Each side of a mobile robot rests on a rocker with a drive wheel and a castor, and this part holds the rocker's pivot on the 6 mm steel base plate, which can be reached from below. The pivot is a 12 x 55 mm pin whose axis lies level, 24 mm above the plate; the rocker measures 34 mm across its bronze bushes and 15 mm from the axis to its underside, and it swings from -5.4° to 6.1°. Allow 390 N on each pivot, half the laden robot, with knocks from door sills; at two per robot, the yearly need is 300.

The pin has to sit square in two supports, so I make both cheeks in one piece and ream them in one pass. It is milled from 6061-T6; a folded steel bracket would need its holes aligned after bending. The cheeks stand 34.2 mm apart, 0.2 mm more than the bushed rocker. The bores are 0.03 mm under the pin's size: the pin is pressed in and stands still, and most wear goes to the replaceable bushes. It bears on 10.4 mm of each 11 mm cheek, so 390 N makes only 390 / (2 × 12 × 10.4) = 1.6 MPa. A 5 mm floor joins the cheeks and leaves 4 mm under the level rocker for its swing. Four blind M6 threads, 12 mm deep, enter the cheeks from below, and no screw head lies in the rocker's way.

The model, in CadQuery:

```python
"""Rocker bracket. y runs up from the base plate's top face, x along the pin and z along the rocker; the origin lies under the middle of the pin."""

import cadquery as cq

BASE_Z = 70
BASE_T = 6
ROCKER_T = 30
PIVOT_Z = 100
PIVOT_D = 12
ROCKER_BUSH = (16, 12, 22, 2)
CHEEK_T, BRACKET_L, BRACKET_FLOOR, BRACKET_SCREW_Y = 11, 34, 5, 11
BASE_TOP = BASE_Z + BASE_T
BRACKET_GAP = ROCKER_T + 2 * ROCKER_BUSH[3] + 0.2
PITCH = {2: 0.4, 2.5: 0.45, 3: 0.5, 4: 0.7, 5: 0.8, 6: 1}


def rocker_bracket_outline():
    inside, top = BRACKET_GAP / 2, PIVOT_Z - BASE_TOP + PIVOT_D + 2
    right = [(inside + CHEEK_T, 0), (inside + CHEEK_T, top), (inside, top), (inside, BRACKET_FLOOR)]
    return right + [(-x, y) for x, y in reversed(right)]


def blind_tap(d, depth):
    """Four threaded holes up from the bracket's foot, each with its core drilled three pitches deeper."""
    x = BRACKET_GAP / 2 + CHEEK_T / 2
    spots = cq.Workplane("XZ").rarray(2 * x, 2 * BRACKET_SCREW_Y, 2, 2)
    thread = spots.circle(d / 2).extrude(-depth)
    core = spots.circle((d - PITCH[d]) / 2).extrude(-(depth + 3 * PITCH[d]), combine=False)
    return thread.union(core)


bracket = (
    cq.Workplane("XY")
    .polyline(rocker_bracket_outline())
    .close()
    .extrude(BRACKET_L / 2, both=True)
)
bracket = bracket.edges("|Z").filter(lambda e: abs(e.Center().y - BRACKET_FLOOR) < 0.01).fillet(6.5)
bracket = bracket.edges("|Z and (<Y or >Y)").fillet(1)

pin_hole = (
    cq.Workplane("YZ")
    .center(PIVOT_Z - BASE_TOP, 0)
    .circle((PIVOT_D - 0.03) / 2)
    .extrude(BRACKET_GAP / 2 + CHEEK_T + 0.4, both=True)
)

result = bracket.cut(pin_hole).cut(blind_tap(6, 12))
```
